Acid runs down a fluted upright tube toward the bearings at its foot. One sleeve round the tube should turn it away, and also stop a slider that descends the tube.

Heights in mm from the top of the hub in which the tube stands:
- Tube: 19 across, up to 19.2 with tolerance and coating.
- Hub: 25 across. Round it stands a fixed kerb, 30 outside, with its top at -1; the sleeve turns with the hub and must not touch it.
- Below the kerb, a gutter's floor lies at -5.5.
- Deck: underside at 2.5, with a slot 28 wide, widening to 35 at the underside.
- Slider: must stop at 65.5. Its lower face is solid only outside 21.5 across.
- Stop load: 35 N.
- Quantity: 300 a year.

PVC bears the acid, glues well and turns easily, so the sleeve is turned in one piece with its skirt.

It stands on the hub and rises 65.5 to the slider's stop. The outside is 22: enough to catch the slider's solid face beyond 21.5, and still 3 mm clear of the slot on each side. With the 19.2 bore the wall is 1.4. The slider meets it on a ring of only 17 mm², which 35 N presses with 2 MPa, little for PVC.

Glue between bore and tube fills the flutes, which would otherwise lead drips straight to the hub.

At the foot a 35° cone widens to a skirt of 35 outside and 32 inside. The skirt hangs to -3, so it overlaps the kerb by 2 mm, with 1 mm of air round it and 2.5 mm above the gutter's floor. Drips leave its edge outside the kerb. The cone slopes away under the slot's widened edge, 2 mm below it at the closest.

CAD program (FreeCAD, mm):

```python
"""Collar. Stands on the hub and ends the lift's stroke. Its glue stops the flutes, and its skirt sheds drips into the gutter."""

import math
import FreeCAD as App
import Part
from FreeCAD import Vector

HUB_TOP = 131.5
SKIRT, SKIRT_T, SKIRT_DROP, SKIRT_ANGLE = (35, 32), 0.5, 3, 35
COLUMN_D = 19
COLUMN_FIT = COLUMN_D + 0.2  # the collar goes over a tube at its upper limit, 0.15 large and anodised
COLLAR_D, COLLAR_TOP = 22, 197


def section(*points):
    """A half section (radius, z) to revolve about Z."""
    corners = [Vector(r, 0, z) for r, z in points]
    return Part.Face(Part.makePolygon(corners + corners[:1]))


def collar_outside():
    rise = (SKIRT[0] - COLLAR_D) / 2 * math.tan(math.radians(SKIRT_ANGLE))
    return [(SKIRT[0] / 2, -SKIRT_DROP), (SKIRT[0] / 2, SKIRT_T), (COLLAR_D / 2, SKIRT_T + rise), (COLLAR_D / 2, COLLAR_TOP - HUB_TOP)]


def collar_inside():
    bore = COLUMN_FIT / 2
    return [(SKIRT[1] / 2, -SKIRT_DROP), (SKIRT[1] / 2, 0), (bore + 0.3, 0), (bore, 0.3), (bore, COLLAR_TOP - HUB_TOP)]


collar = section(*collar_outside(), *collar_inside()[::-1]).revolve(Vector(0, 0, 0), Vector(0, 0, 1), 360)

result = collar
Part.show(result)
```
